One of a quadcopter's two receiver aerials points backward in a thin tube. Something has to hold that tube to a post at the tail.

- The post is 4.8 mm across, 5.0 over its knurl. There is 14 mm of free height on it above the lower deck, and a fitting above that.
- The tube is 3 mm across, 55 mm long and weighs 0.5 g with its cap. It points aft, turned 6 degrees inboard.
- The aerial wire, 0.8 mm thick, comes from above and ahead, and has to enter the tube's front end without a sharp corner.
- In a crash the tube is struck sideways. It should give rather than snap, and be easy to push back.
- There's no room for tools between the decks.
- Quantity: 500 a year.

With a tube of half a gram, flight loads hardly matter; being struck does. Moulded TPU bends with the tube, and a plain ring on the post can be turned back by hand.

The ring is 4.5 mm high and 7.2 mm across, which leaves 1.3 mm of wall. A single short ring has little length to grip with, so its bore is 4.6 mm, stretched almost 9% over the knurl. A 0.4 mm lead-in starts it.

Behind the ring a block, 6.6 mm wide and 9.2 mm high, holds the tube in a 2.9 mm socket over 6.5 mm of its length. The socket's axis is 6 mm up, above the ring's top. So the wire enters over the ring through a 2 mm hole in the block's front face, and that hole's shoulder stops the tube.

The sides have 1 degree of draft, and the block's long top edges are rounded to 2.5 mm.

The model, in build123d:

```python
"""Aerial holder. A ring on the left rear standoff, with a socket that points aft.

z = 0 is the ring's underside, 3.4 mm above the lower deck; -y runs along the tube, so the whole part is turned 6 degrees on the post.
"""

from build123d import *

POST_D = 4.8
DRAFT, MOUTH, SOFT_EDGE = 1, 0.4, 0.5  # MOUTH: the lead-in of sleeves and sockets
BOOM_BORE = POST_D - 0.2  # tight, for one short ring; the knurl keeps it from turning in flight, but a knock or a hand can turn it
SLEEVE_R = 3.6
BOOM_RING_H = 4.5
BOOM_W = 6.6
BOOM_H = 9.2
BOOM_STEP = 7
BOOM_L = 16
BOOM_AXIS, BOOM_SEAT, BOOM_ROUND = 6, 9.5, 2.5
TUBE_D = 3
TUBE_SEAT, AERIAL_HOLE = TUBE_D - 0.1, 2  # a tube pulls out with about 25 N
BOOM_FOOT = Location((0, -BOOM_SEAT, BOOM_AXIS), (90, 0, 0))
BOOM_MOUTH = BOOM_FOOT * Pos(Z=BOOM_L - BOOM_SEAT)


def mouth(bore):
    """The lead-in of a bore that starts at z = 0 and runs along +z."""
    return Solid.make_cone(bore / 2 + MOUTH, bore / 2, MOUTH)


with BuildPart() as holder:
    with BuildSketch():
        with Locations((0, -BOOM_STEP)):
            Rectangle(BOOM_W, BOOM_L - BOOM_STEP, align=(Align.CENTER, Align.MAX))
    extrude(amount=BOOM_H, taper=DRAFT)
    fillet(holder.edges().group_by(Axis.Z)[-1].filter_by(Axis.Y), BOOM_ROUND)
    chamfer(holder.faces().sort_by(Axis.Y)[0].edges().filter_by_position(Axis.Z, 1, BOOM_H), SOFT_EDGE)
    with BuildSketch():
        Rectangle(BOOM_W, BOOM_STEP + 1, align=(Align.CENTER, Align.MAX))
        Circle(SLEEVE_R)
    extrude(amount=BOOM_RING_H, taper=DRAFT)
    Hole(BOOM_BORE / 2)
    add(mouth(BOOM_BORE), mode=Mode.SUBTRACT)
    with Locations(BOOM_MOUTH):
        CounterBoreHole(AERIAL_HOLE / 2, TUBE_SEAT / 2, BOOM_L - BOOM_SEAT, BOOM_L - BOOM_STEP)
    with Locations(BOOM_MOUTH * Rot(X=180)):
        add(mouth(TUBE_SEAT), mode=Mode.SUBTRACT)

result = holder.part
```
